- Core of a lathe tool post. It stands on the top slide, carries tool holders on two sides 90° apart, and houses the cam and plungers that lock them.
- Datum: base plane (z = 0) and the cam's vertical axis.
- Holders: 60° dovetail, 42.5 wide at the floor, 9.7 deep. Floor at 36.8 from the axis.
- Cam: 33.96 journals, foot at z = 12. A 52 mm hub turns above, its underside at z = 58.5.
- Sleeve: M20 × 1.5 below z = 12, with a 23 mm shoulder pressing down there with 36 kN.
- Plungers at z = 28.5: 11.99 shank, 15.8 head. A 14.2 mm spring seats 23.5 from the axis.
- Pads 20.5 wide, 30 high, corners R5. Backs 31.3 from the axis at rest, moving out 2.2. They must not turn.
- Cut: 1.5 kN down, 30 mm beyond the holder's floor.
- M8 fixing on a free side. Swarf and coolant.
- 3,000 a year, on a 75 mm square.

Most faces here guide, seat or clamp something, so I mill the body from 42CrMo4 square bar, harden it to 42 HRC and grind the working faces. A forging would need the same cuts.

The core is 54 square, which leaves 10 mm of wall around the 34 mm cam bore and keeps the 52 mm hub inside it. At 57 high it clears the hub by 1.5. The dovetails are 42.2 wide, 0.3 under the holder, and 9.8 deep, so the holder's lips clear the core. A 1.6 mm relief at each root lets the wheel run out.

Each pad gets a pocket with 0.2 play all round, which stops it turning. The pocket's floor is 31.1 from the axis, 0.2 behind the resting pad. Between it and the spring seat remain 7.6 mm of 12 mm guide bore. That is short, so the bore is honed to H6.

The floor is 12 thick and takes the sleeve's thread. The M8 hole is blind and misses the cam bore.

The part in CadQuery (millimetres):

```python
"""Body."""

from math import radians, tan
import cadquery as cq

EDGE = 0.5
POINT = 118  # drill point
CORE, BODY_H, BODY_EDGE = 54, 57, 0.6
HOLDER_W, DOVE_DEPTH, DOVE_ANGLE = 42.5, 9.8, 60  # AXA dovetail; the holder's is 42.5 wide at its floor and 9.7 deep
DOVE_W = HOLDER_W - 0.3  # to the sharp corners, with play for the holder to slide on
DOVE_TIPS = 39.5
FACE = CORE / 2 + DOVE_DEPTH
FLANK = tan(radians(90 - DOVE_ANGLE))
ROOT = DOVE_W / 2 - DOVE_DEPTH * FLANK
ROOT_H = 1.6  # grinding relief
CHANNEL_W, CHANNEL_DEPTH = 24, 0.5
STATIONS = (180, 90)  # the turning and the boring dovetail
SIDE_M, SIDE_Y = 8, -18
SIDE_TAP, SIDE_DRILL = 10, 14  # depths
BORE_D, FLOOR, RELIEF_D, RELIEF_W = 34, 12, 34.6, 1.5
PISTON_Z = BODY_H / 2
GUIDE_D, SEAT_D, SEAT = 12, 16, 23.5  # piston bore; spring seat and its distance from the axis
POCKET_PLAY, POCKET_DEPTH = 0.2, 5.7  # depth
SLEEVE_M = 20
PAD_W, PAD_H, PAD_R = 20.5, 30, 5
TAP_DRILL = {5: 4.2, 8: 6.8, 14: 12.5, 20: 18.5}


def dovetail():
    """The dovetail on the +x side of the core."""
    h, tip = CORE / 2, DOVE_TIPS / 2
    half = [(h, ROOT), (h + ROOT_H, ROOT), (h + ROOT_H, ROOT + ROOT_H * FLANK), (h + (tip - ROOT) / FLANK, tip),
            (FACE, tip), (FACE, CHANNEL_W / 2), (FACE - CHANNEL_DEPTH, CHANNEL_W / 2)]
    outline = half + [(x, -y) for x, y in reversed(half)]
    return cq.Workplane("XY").polyline(outline).close().extrude(BODY_H)


def piston_room():
    """The pad's pocket, the piston bore and the spring seat, out along +x."""
    pocket = (
        cq.Workplane("YZ", origin=(FACE - POCKET_DEPTH, 0, PISTON_Z))
        .rect(PAD_W + 2 * POCKET_PLAY, PAD_H + 2 * POCKET_PLAY)
        .extrude(POCKET_DEPTH)
        .edges("|X")
        .fillet(PAD_R + POCKET_PLAY)
    )
    axis = cq.Workplane("YZ", origin=(0, 0, PISTON_Z))
    guide = axis.circle(GUIDE_D / 2).extrude(FACE)
    seat = cq.Workplane("YZ", origin=(0, 0, PISTON_Z)).circle(SEAT_D / 2).extrude(SEAT)
    return pocket.union(guide).union(seat)


def tapped_hole(m, thread, drilled):
    """The room of a blind tapped hole, from z = 0 down."""
    r, core = m / 2, TAP_DRILL[m] / 2
    return (
        cq.Workplane("XZ")
        .polyline([(0, 0), (0, -drilled - core / tan(radians(POINT / 2))), (core, -drilled), (core, -thread),
                   (r, -thread), (r, -EDGE), (r + EDGE, 0)])
        .close()
        .revolve(360, (0, 0, 0), (0, 1, 0))
    )


side_hole = (
    tapped_hole(SIDE_M, SIDE_TAP, SIDE_DRILL)
    .rotate((0, 0, 0), (0, 1, 0), 90)
    .translate((CORE / 2, SIDE_Y, PISTON_Z))
)

body = (
    cq.Workplane("XY")
    .box(CORE, CORE, BODY_H, centered=(True, True, False))
    .edges("|Z")
    .chamfer(BODY_EDGE)
)
for angle in STATIONS:
    body = body.union(dovetail().rotate((0, 0, 0), (0, 0, 1), angle))

body = (
    body.faces(">Z").workplane(origin=(0, 0, 0)).hole(BORE_D, BODY_H - FLOOR)
    .faces("<Z or >Z").edges().chamfer(BODY_EDGE)
    .faces("<Z").workplane(origin=(0, 0, 0)).hole(SLEEVE_M)
    .cut(cq.Workplane("XY", origin=(0, 0, FLOOR)).circle(RELIEF_D / 2).extrude(RELIEF_W))
)
for angle in STATIONS:
    body = body.cut(piston_room().rotate((0, 0, 0), (0, 0, 1), angle))

result = body.cut(side_hole)
```
